- The nurse's cap on a reception robot's head: white and upright, to be recognised across a lobby.
- It stands on a smoked acrylic dome, 2 mm thick, with an outside radius of 129.8 mm. Datum: the dome's centre. Two 3.4 mm screw holes run square through the dome; on its outside they lie 44 mm to either side of the datum and 17 mm behind it.
- A camera looks out through the front of the dome and upwards. Nothing may stand more than 30 mm ahead of the datum.
- Room: 300 mm wide, 220 mm up.
- The head turns 45 degrees each way at 45 degrees a second. People will also take hold of the cap, so allow 30 N at its top edge.
- The dome can be reached from inside before it is fitted. No fixings may show.
- 50 a year.

The foot has to match a sphere and the front is bowed with a sunk field, so the cap is printed in resin, sanded and painted. No mould is needed for 50 a year.

The fan is 271 mm wide at its rounded upper corners and rises to 187 mm above the dome's centre. It leans back by 25 degrees and stands across the top of the dome, behind the camera's view. The front is bowed to a 900 mm radius. An 11 mm border stands 2 mm proud of the field, enough to throw a visible edge.

The outer edges of front and back are rounded to 2 mm, because a hand closes round them. Left sharp, the rear one along the top would come to 65 degrees. So does the border's inner edge along the top, under the fingertips. The whole inner edge is broken to 0.5 mm in sanding, which leaves most of its 2 mm step to be seen.

It is 18 mm thick. That gives the foot a broad band of contact, cut to the dome's radius plus 0.05 mm. The whole foot is bonded, so a pull at the top spreads over the acrylic and does not load two points.

Two blind holes, 4.1 mm wide and 8 mm deep, take bonded M3 inserts. Screws from inside the dome place the cap while the adhesive sets, and nothing shows outside.

The model, in build123d:

```python
"""Cap. A bowed fan with a raised border, leaning back across the dome. Its whole foot is bonded; the two screws place it.

Z is the height above the floor, with the dome's centre at 1113. The front is -Y."""

import math
from build123d import *

DOME_Z = 1113
DOME_R = 129.8
CAP_TOP, CAP_CORNER, CAP_ROOT = 1300, (137, 1255), (94, 1190)
CAP_Y, CAP_LEAN, CAP_T, CAP_BOW, CAP_BORDER, CAP_SUNK, CAP_R = -15, 25, 18, 900, 11, 2, 4
CAP_SCREW_TILT, CAP_SCREW_LEAN = 20, 8
CAP_EDGE = 2  # radius of the edges that a hand closes round; the border's inner edge is broken to 0.5 in sanding
INSERT = {3: 4, 4: 5, 5: 6}  # holes for threaded inserts in ABS
BONDED_INSERT = INSERT[3] + 0.1  # resin doesn't melt, so its inserts are bonded
BIG = 1000


def facing(point, way):
    """A place whose Z points this way, with X level."""
    way = Vector(*way).normalized()
    across = Vector(0, 0, 1).cross(way)
    return Plane(origin=tuple(point), x_dir=across if across.length > 1e-6 else (1, 0, 0), z_dir=way).location


FRONT = (0, -1, 0)


def bore(place, diameter, depth, start=0.0):
    """A round cutter that goes into the work along the place's -Z."""
    return Solid.make_cylinder(diameter / 2, depth + start, Plane((0, 0, -depth))).moved(place)


def sphere(radius, centre):
    return Solid.make_sphere(radius, Plane(centre), angle1=-90)


DOME_CENTRE = (0, 0, DOME_Z)
CAP_WAYS = [Vector(side * math.tan(math.radians(CAP_SCREW_TILT)), math.tan(math.radians(CAP_SCREW_LEAN)), 1).normalized() for side in (1, -1)]
CAP_SPOTS = [facing(Vector(DOME_CENTRE) + way * DOME_R, way) for way in CAP_WAYS]

(x, z), (root_x, root_z) = CAP_CORNER, CAP_ROOT
with BuildSketch(Plane.XZ) as fan:
    with BuildLine():
        ThreePointArc((-x, z), (0, CAP_TOP), (x, z))
        Polyline((x, z), (root_x, root_z), (-root_x, root_z), (-x, z))
    make_face()
    fillet(vertices().group_by(Axis.Y)[-1], CAP_R)
lean = Pos(0, CAP_Y, root_z) * Rot(-CAP_LEAN, 0, 0)
bow = lambda behind: Solid.make_cylinder(CAP_BOW - behind, BIG, Plane((0, CAP_BOW, -BIG / 2))).moved(lean)
field = Solid.extrude(offset(fan.sketch, -CAP_BORDER, kind=Kind.INTERSECTION).face().moved(Pos(0, 100, 0)), Vector(FRONT) * 200) - bow(CAP_SUNK)
with BuildPart() as cap:
    extrude(fan.sketch, amount=100, both=True)
    add(bow(0), mode=Mode.INTERSECT)
    add(bow(CAP_T), mode=Mode.SUBTRACT)
    # Front and back are the two largest faces; their lowest edges go when the foot is cut
    fillet([edge for face in faces().sort_by(SortBy.AREA)[-2:] for edge in face.edges() if edge.center().Z > root_z + 1], CAP_EDGE)
    add(field, mode=Mode.SUBTRACT)
    add(sphere(DOME_R + 0.05, DOME_CENTRE), mode=Mode.SUBTRACT)
    add([bore(p * Rot(180, 0, 0), BONDED_INSERT, 8, 1) for p in CAP_SPOTS], mode=Mode.SUBTRACT)

result = cap.part
```
